This is the tongue under a hatch lid that a roller catch grips. It must pull the lid down on to its seal, and let go when someone lifts the lid by hand.

Heights are from the deck. The lid's underside is at 14.5 mm when shut. The catch has two sprung rollers, 6 mm in diameter and about 20 mm long, with parallel axes at 9 mm height, 5 mm to each side of the middle when the lid is shut. From there each can move 2.2 mm outward and 0.5 mm inward. The catch's base is 2 mm thick, with an opening 7.4 mm wide across the rollers and 12 mm along them. The catch is meant to hold with 30 N.

The lid is opened daily, in wet air. 400 a year, please.

The rollers stand 4 mm apart with the lid shut, so the tongue needs a neck that passes between them and a head that doesn't. I draw it as an arrowhead with a 3 mm neck and a head 7 mm wide over its rounded corners. To let the head through, each roller moves out 1.5 mm of its 2.2.

The shoulders lean 35 degrees to the closing direction and touch the rollers there, with 0.5 mm of inward travel left. The springs therefore keep drawing the lid down as the seal settles. The entry flanks have nearly the same slope, so closing feels like opening. The shoulders' corners are rounded by 1 mm to run smoothly over the rollers.

The tip ends 1.5 mm above the deck, inside the opening of the catch's base. A foot 16 mm wide gives length for a weld to the lid.

It is a flat profile, laser-cut from 2 mm 5052 and tumbled. At 30 N the neck sees 30 / (3 × 2) = 5 MPa.

CAD program (build123d, mm):

```python
"""Lid strike. An arrowhead whose shoulders the catch's rollers draw down, with heights from the deck."""

import math
from build123d import *

THIN = 1.5
SHEET = 2
LID_LIFT = 16
ROLLER_R, ROLLERS = 3, (5, 9)  # the catch's rollers lie so far from its middle and above the deck
STRIKE_FOOT, STRIKE_NECK, STRIKE_HEAD, STRIKE_TIP, STRIKE_RAMP = (16, 2), 3, 7.4, (1.6, 1.5), 35


def outline(*corners):
    """A polygon of (x, y) corners; a third number rounds that corner."""
    with BuildSketch() as sketch:
        make_face(Wire.make_polygon([c[:2] for c in corners]).edges())
        for corner in corners:
            if len(corner) > 2:
                fillet(sketch.vertices().sort_by_distance(corner[:2])[0], corner[2])
    return sketch.sketch


ramp, top, (foot, high), (tip, low) = math.radians(STRIKE_RAMP), LID_LIFT - THIN, STRIKE_FOOT, STRIKE_TIP
shoulder = lambda w: (w / 2, ROLLERS[1] - (ROLLER_R - (ROLLERS[0] - w / 2) * math.cos(ramp)) / math.sin(ramp))
half = [(foot / 2, top), (foot / 2, top - high), (STRIKE_NECK / 2, top - high), shoulder(STRIKE_NECK), (*shoulder(STRIKE_HEAD), 1), (tip / 2, low)]
with BuildPart() as strike:
    with BuildSketch():
        add(outline(*[(-p[0], *p[1:]) for p in half], *half[::-1]))
    extrude(amount=SHEET)

result = strike.part
```
